A small motor stands upright above the floor of a stirring head and drives a shaft that hangs through it.

Datum: the shaft's axis, on the floor's top face.

- Floor: four M3 studs at (±14, ±43), standing 6.8 mm proud.
- Motor: two M4 threads at y = ±24 in its underside. With its fan it weighs 0.66 kg and runs at 43 turns a second.
- Its 5 mm shaft projects 18 mm downward and must butt on the lower shaft, whose end is 18 mm above the floor.
- The coupling between them is 12 mm across and spans heights of 6 to 32 mm.
- Two wire bundles, about 3 and 4 mm thick, pass on the right and left and must be kept off the coupling.
- Warm, dry air.
- 2,000 a year.

The shafts set the height: 18 + 18 = 36 mm from floor to motor. A folded bridge with two feet gives that in one piece, in 2 mm stainless 304, 40 mm wide. Its top's underside is 34 mm up, so the coupling has 2 mm to spare.

Vibration settles the thickness. With feet and top held rigid, the two legs have a sideways stiffness of 24EI/h³, about 3,300 N/mm. With 0.66 kg on them that gives some 350 Hz. The margin over 43 Hz is wide because the floor below will give more than the bracket.

The legs stand 70 mm apart over their outside, and 13 mm feet take the studs through 3.4 mm holes. A 14 mm centre hole passes the shaft and would clear the coupling too.

Two 4 mm holes lie 4 mm inside the left and right edges. A cable tie goes round each bar and holds the wires outside.

The model, in build123d:

```python
"""Motor bracket."""

from build123d import *

THICK = 2.0
CLEAR = {3: 3.4, 4: 4.5}
BRACKET_W, BRACKET_SPAN, BRACKET_H, BRACKET_FOOT, MOTOR_PITCH = 40, 70, 36, 13, 48
BRACKET_STUDS = [(x, y) for x in (-14, 14) for y in (-43, 43)]  # about the shaft
COUPLING_D = 12
TIE_HOLE = 4
TIE_BAR = 4


def strip(points, t, radii={}):
    """Section of a folded sheet: one face runs through the points and the metal lies to its left.
    Inside radii are one thickness, except at the corners named in radii."""
    face = [Vector(p) for p in points]
    left = [(b - a).normalized().rotate(Axis.Z, 90) for a, b in zip(face, face[1:])]
    back = [p + (a + b) * (t / (1 + a.dot(b))) for p, a, b in zip(face, [left[0], *left], [*left, left[-1]])]
    with BuildSketch() as section:
        Polygon(*face, *back[::-1], align=None)
        for k in range(1, len(face) - 1):
            inside, outside = (back[k], face[k]) if left[k - 1].cross(left[k]).Z > 0 else (face[k], back[k])
            fillet(section.vertices().sort_by_distance(inside)[0], radii.get(k, t))
            fillet(section.vertices().sort_by_distance(outside)[0], radii.get(k, t) + t)
    return section.sketch


half, t = BRACKET_SPAN / 2, THICK
with BuildPart() as bracket:
    with BuildSketch(Plane.YZ):
        add(strip([(half + BRACKET_FOOT, t), (half, t), (half, BRACKET_H),
                   (-half, BRACKET_H), (-half, t), (-half - BRACKET_FOOT, t)], t))
    extrude(amount=BRACKET_W / 2, both=True)
    Hole(COUPLING_D / 2 + 1)
    with GridLocations(0, MOTOR_PITCH, 1, 2):
        Hole(CLEAR[4] / 2)
    with Locations(BRACKET_STUDS):
        Hole(CLEAR[3] / 2)
    with GridLocations(BRACKET_W - 2 * TIE_BAR - TIE_HOLE, 0, 2, 1):
        Hole(TIE_HOLE / 2)

result = bracket.part
```
